To raise or lower the shutter of a tool trolley, the user puts the fingers to this piece and lifts or presses with up to 35 N, often with oily hands. It sits on the flat front of a bar 500 mm long, held by four M3 screws in a row, 35.5 and 106.5 mm either side of the middle. From that row and the bar's face: the sill lies 14 mm below when the shutter is shut, and the trolley's front face is 30 mm out, which the piece must not pass. At full height it also ends the travel by meeting two rubber stops from below, 90 mm either side of the middle, which cover 14 to 22 mm out from the bar. We need 3,000 a year.

Fingers must work in both directions, so the piece is a pocket with an upper wall to lift and a lower wall to press. It is moulded in ABS, which needs no finish and stands oily hands.

It is 240 mm long, wide enough for either hand and for all four screws. The height of 25 mm leaves 1.5 mm above the sill. A reach of 20 mm stays behind the front face and overlaps the stops by about 6 mm.

The walls are about 2.5 mm throughout, for even cooling. With 35 N at the wall's edge over an 80 mm hand, 35 x 17.5/83 gives 7 MPa, low for ABS.

Outside and pocket are drafted toward the open front. The inner edges are rounded where the walls meet the floor, and the screws sit inside, out of sight from the side.

The part in CadQuery (millimetres):

```python
"""Pull. A finger pocket: its upper wall lifts the shutter, its lower wall draws it down. Its back lies on z = 0."""

import cadquery as cq

PULL_L = 240
PULL_SCREWS_X = [71 * (i - 1.5) for i in range(4)]
PULL_H, PULL_REACH, PULL_WALL = 25, 20, 2.5
M3_CLEAR = 3.4


def facing_down(z):
    return cq.Plane(origin=(0, 0, z), xDir=(1, 0, 0), normal=(0, 0, -1))


def rounded_rect(length, height, radius):
    return cq.Sketch().rect(length, height).vertices().fillet(radius)


body = (
    cq.Workplane("XY")
    .placeSketch(rounded_rect(PULL_L, PULL_H, 4))
    .extrude(PULL_REACH, taper=1)
    .faces(">Z")
    .edges()
    .fillet(0.8)
)

pocket = (
    cq.Workplane(facing_down(PULL_REACH))
    .placeSketch(rounded_rect(PULL_L - 2 * PULL_WALL, PULL_H - 2 * PULL_WALL, 1.5))
    .extrude(PULL_REACH - PULL_WALL, taper=0.5)
    .faces("<Z")
    .edges()
    .fillet(0.6)
)

result = (
    body.cut(pocket)
    .faces("<Z")
    .workplane(origin=(0, 0, 0))
    .pushPoints([(x, 0) for x in PULL_SCREWS_X])
    .hole(M3_CLEAR)
)
```
